This is the first bone of a robot thumb, and also the lever that bends it. Origin: its pivot pin; z runs along the bone, x to the side it bends to.

The pivot is a 2 mm pin, and so is the next joint's at z 38. A coupler that bends the thumb's tip hangs on a third 2 mm pin, at x 5, z 34.5, which must sit fast in this part. The actuator's rod carries a 2 mm pin that moves in a straight line passing 9 mm behind the pivot. At mid stroke that pin is straight behind the pivot while the bone leans 8° to the bending side; the bone swings 20° each way from there. The rod pushes with up to 200 N, thousands of times a day.

All these pins are hardened and ground 0.02 over size. Between its neighbours there is 4.2 mm of width. We make 100 hands a year.

A 2 mm pin sliding under 200 N would wear a soft slot, so the link is milled from 420 stainless and its slotted lever hardened.

It is a flat piece 4 thick, free in the 4.2 gap. The bone is 9 wide between its two pivot holes, which are reamed 2.05 to turn on their pins. The coupler's hole sits on a short ear and is reamed 2.00 for a press fit.

The lever points 172° from the bone, so that it stands square to the rod's line at mid stroke. Over 20° each way the pin's distance grows from 9 to 9 / cos 20° = 9.6, so the slot is 2.1 wide and its centres run from 8.7 to 10.0. About 2.1 mm of metal stays round it. The rod turns the bone hardest at the ends of the swing, with 200 N × 9 mm / cos² 20° = 2.04 N m. At the pivot hole, on a section modulus of 53 mm³, that gives some 38 MPa. The lever's neck, 6.4 wide where it leaves the bone's round end, bears more: 213 N at 6.4 mm on 27 mm³, some 50 MPa. Either is little for this steel, even where it is soft.

The model, in FreeCAD:

```python
"""Thumb link."""

import math
import FreeCAD as App
import Part
from FreeCAD import Vector

Y = Vector(0, 1, 0)
LINK_R = 4.5
LINK_T = 4
COUPLER_PIN = (5, -3.5)
PIN_D = 2
PIN_PLAY = 0.05
LEVER_OFFSET = 9
THUMB_LEVER = 172
THUMB_LINKS = (38, 31)
THUMB_RANGE = (-12, 28)


def toward(angle, length):
    """A spot (x, z) of a digit, turned from z toward x."""
    return length * math.sin(math.radians(angle)), length * math.cos(math.radians(angle))


def bar(a, b, radius, thickness):
    """A bar with round ends about a and b, centred on y = 0."""
    a = Vector(a[0], -thickness / 2, a[1])
    b = Vector(b[0], -thickness / 2, b[1])
    along = (b - a).normalize() * radius
    side = along.cross(Y)
    outline = Part.Wire([
        Part.Arc(a + side, a - along, a - side).toShape(),
        Part.LineSegment(a - side, b - side).toShape(),
        Part.Arc(b - side, b + along, b + side).toShape(),
        Part.LineSegment(b + side, a + side).toShape(),
    ])
    return Part.Face(outline).extrude(Y * thickness)


def lever_slot_ends(angle, offset, swing):
    return toward(angle, offset - 0.3), toward(angle, offset / math.cos(math.radians(swing / 2)) + 0.4)


def lever_slot(angle, offset, swing, d, thickness):
    """The radial slot in which a rod's pin works, on a line offset from the pivot."""
    return bar(*lever_slot_ends(angle, offset, swing), d / 2 + 0.05, thickness)


def pin_holes(spots, play=0):
    return [Part.makeCylinder((PIN_D + play) / 2, 2 * LINK_T, Vector(x, -LINK_T, z), Y) for x, z in spots]


def thumb_link_holes():
    length = THUMB_LINKS[0]
    return pin_holes([(0, 0), (0, length)], PIN_PLAY) + pin_holes([(COUPLER_PIN[0], length + COUPLER_PIN[1])])


length = THUMB_LINKS[0]
link = bar((0, 0), (0, length), LINK_R, LINK_T)
link = link.fuse(bar((0, 0), toward(THUMB_LEVER, LEVER_OFFSET + 1), 3.2, LINK_T)).removeSplitter()
link = link.fuse(bar((0, length), (COUPLER_PIN[0], length + COUPLER_PIN[1]), 2.4, LINK_T)).removeSplitter()
link = link.cut(lever_slot(THUMB_LEVER, LEVER_OFFSET, THUMB_RANGE[1] - THUMB_RANGE[0], PIN_D, 2 * LINK_T))
for hole in thumb_link_holes():
    link = link.cut(hole)

result = link
Part.show(result)
```
